A sheet steel cabinet door turns on two pivots, one in its lower edge and one in its upper edge. Each pivot needs a bearing piece between the door and the frame.

- The frame's face has an M6 thread on the pivot axis, for a button-head screw with a 10.5 mm head.
- The door's folded edge lies 2 mm from that face. It is 1.5 mm thick, with an 11 mm hole.
- The door, about 2.5 kg, hangs on the upper pivot.
- The frame is welded, so the height of its opening varies by a few tenths.
- Inside the door, 9.5 mm are free round the axis.
- The door swings 132° by hand, without oiling.
- 300 a year, two for each cabinet.

Brass runs dry on coated steel and turns easily, so the bush is turned from C360 bar and parted off.

Its journal is Ø10.7, which leaves 0.3 mm in the door's hole for paint and for pivots that aren't quite in line. It is 4 mm long: 2 mm of gap, 1.5 mm of sheet and 0.5 mm of end play, which takes up the frame's variation. The screw clamps the bush hard to the frame while the door stays free.

A collar, Ø15 × 2 mm, keeps the door on. At the upper pivot it carries the door's weight, with 2 mm of overlap all round the hole. It also gives the screw's head a full seat. The bore is 6.6 mm, for the M6 screw. The same piece serves both pivots, turned over.

The model, in FreeCAD:

```python
"""Hinge bush."""

import FreeCAD as App
import Part
from FreeCAD import Vector

SHEET = 1.5
DOOR_GAP = 2

BUSH_D, BUSH_H = 10.7, DOOR_GAP + SHEET + 0.5  # the door hangs on the upper bush, with end play for the welded frame
HINGE_BUSH = [(3.3, 0), (BUSH_D / 2 - 0.3, 0), (BUSH_D / 2, 0.3), (BUSH_D / 2, BUSH_H), (7.5, BUSH_H), (7.5, BUSH_H + 2), (3.3, BUSH_H + 2)]

outline = Part.makePolygon([Vector(r, 0, z) for r, z in HINGE_BUSH + HINGE_BUSH[:1]])
result = Part.Face(outline).revolve(Vector(0, 0, 0), Vector(0, 0, 1), 360)
Part.show(result)
```
